Rear panel for a benchtop vacuum concentrator, 300 a year. Millimetres, as (x to the machine's right, height) from the bottom middle of the outer face.

- Side walls, outer faces at x ±237.5: M4 at x ±223, heights 17, 83, 149.
- Base: M4 at x −195, −45, 95, 16 inside.
- Deck underside, height 166: M4 studs at x ±107, ±185, 16 inside.
- Hinges: M6 at x ±130, ±152, height 151. The lid's gas spring, up to 310 N with its friction brake and 340 from the left hinge, lifts the right one with 310 × 340 / 282 = 374 N.
- Snap-in openings: inlet 27.5 × 31.5 (122, 31), breaker 20 × 44 (70, 32), socket 44 × 44 (−150, 37).
- M16 nozzle (172, 27); M10 valve (0, 27); fan (−140, 101), four M4 50 apart.
- Earth: M4 clinch stud in the bottom flange at x −181, 14 inside, the coat masked round it.

The chamber's rim, 448 across and centred 238 inside, is lowered past the panel. Electrics need cooling air; the outside is wiped with ethanol.

This panel ties base, walls and deck together and carries the lid's hinges. I cut it from 2 mm DC01 steel by laser, bend it and powder coat it. Flanges 24 mm deep at top and bottom meet the deck and the base. Flat wings at the sides lap onto the walls. Reliefs 2.5 mm wide beside each flange let the bends end without tearing the wings.

The right hinge pulls on two M6 clinch nuts in 8.7 mm holes. Their shanks reach 0.9 mm into the sheet and bear 374 / (2 × 8.7 × 0.9) = 24 MPa. They sit 15 mm below the top bend, which stiffens the sheet where the hinge tries to tilt it.

The chamber comes down past the top flange after the panel is in place. A notch 170 mm wide leaves 13 mm of flange in the middle, 1 mm clear of the rim.

Cooling air passes a band of 190 holes of 5 mm, which also runs behind the fan. Together they open 190 × 19.6 = 3,700 mm².

The model, in CadQuery:

```python
"""Rear panel.

Z is measured from the bench, 25 mm below the panel's bottom edge.
The outer face lies at Y = 280, and the machine's inside is toward -Y.
"""

import cadquery as cq

SIDE = 237.5
BACK = 280
BASE_Z = 25
DECK_Z = 193
PLATE = 2
UNDER_DECK = DECK_Z - PLATE
FLANGE = 24
SILL_SCREWS = [(x, 264) for x in (-195, -45, 95)]
REAR_SCREWS = [(s * 223, z) for s in (1, -1) for z in (42, 108, 174)]
REAR_STUDS = [(x, 264) for x in (-185, -107, 107, 185)]
NOZZLE_AT, VALVE_AT, FAN_AT, FAN_PITCH = (172, 52), (0, 52), (-140, 126), 50
INLET_AT, BREAKER_AT, SOCKET_AT = (122, 56), (70, 57), (-150, 62)
INLET_CUT, BREAKER_CUT, SOCKET_CUT = (27.5, 31.5), (20, 44), (44, 44)
HINGE_X = (141, -141)
HINGE_SCREWS = [(x, 176) for x in (-11, 11)]
STUD_HOLE = 6.5
SILL_EARTH = (-181, 266)
CLINCH = {4: (5.4, 7.9, 2), 6: (8.7, 11, 4)}

FAN_STUDS = [(FAN_AT[0] + i * FAN_PITCH / 2, FAN_AT[1] + j * FAN_PITCH / 2) for i in (1, -1) for j in (1, -1)]

half, middle = SIDE - FLANGE - 3.5, (BASE_Z + UNDER_DECK) / 2
height = UNDER_DECK - BASE_Z

# bent channel: the rear wall with its top and bottom flanges
channel = (
    cq.Workplane("XY", origin=(0, BACK - FLANGE, middle))
    .box(2 * half, FLANGE, height, centered=(True, False, True))
    .edges("|X and >Y")
    .fillet(2 * PLATE)
)
inside = (
    cq.Workplane("XY", origin=(0, BACK - FLANGE, middle))
    .box(2 * half, FLANGE - PLATE, height - 2 * PLATE, centered=(True, False, True))
    .edges("|X and >Y")
    .fillet(PLATE)
)
channel = channel.cut(inside)

rear = cq.Workplane("XZ", origin=(0, BACK, 0))
# bend reliefs
reliefs = (
    rear.pushPoints([(0, BASE_Z), (0, UNDER_DECK)])
    .rect(2 * half + 5, 11)
    .extrude(PLATE)
    .edges("|Y")
    .fillet(1)
)
wall = (
    cq.Workplane("XZ", origin=(0, BACK, middle))
    .rect(2 * SIDE, height)
    .extrude(PLATE)
    .cut(reliefs)
)
part = channel.union(wall)

# rear wall openings
hinges = [(x + dx, z) for x in HINGE_X for dx, z in HINGE_SCREWS]
for d, points in (
    (4.5, REAR_SCREWS),
    (CLINCH[6][0], hinges),
    (16.3, [NOZZLE_AT]),
    (10.3, [VALVE_AT]),
    (4, FAN_STUDS),
):
    part = part.copyWorkplane(rear).pushPoints(points).circle(d / 2).cutBlind(PLATE)
for at, cut in ((INLET_AT, INLET_CUT), (BREAKER_AT, BREAKER_CUT), (SOCKET_AT, SOCKET_CUT)):
    part = part.copyWorkplane(rear).pushPoints([at]).rect(*cut).cutBlind(PLATE)
part = (
    part.copyWorkplane(rear)
    .center(0, FAN_AT[1])
    .rarray(9, 9, 38, 5)
    .circle(2.5)
    .cutBlind(PLATE)
)

# top flange
top = cq.Workplane("XY", origin=(0, 0, UNDER_DECK))
part = part.copyWorkplane(top).pushPoints(REAR_STUDS).circle(STUD_HOLE / 2).cutBlind(-PLATE)
# clears the chamber's rim
rim = (
    cq.Workplane("XY", origin=(0, BACK - FLANGE, UNDER_DECK))
    .rect(170, 22)
    .extrude(-PLATE)
    .edges("|Z")
    .fillet(6)
)
part = part.cut(rim)

# bottom flange
sill = cq.Workplane("XY", origin=(0, 0, BASE_Z))
part = part.copyWorkplane(sill).pushPoints(SILL_SCREWS).circle(CLINCH[4][0] / 2).cutBlind(PLATE)
part = part.copyWorkplane(sill).pushPoints([SILL_EARTH]).circle(2).cutBlind(PLATE)

result = part
```
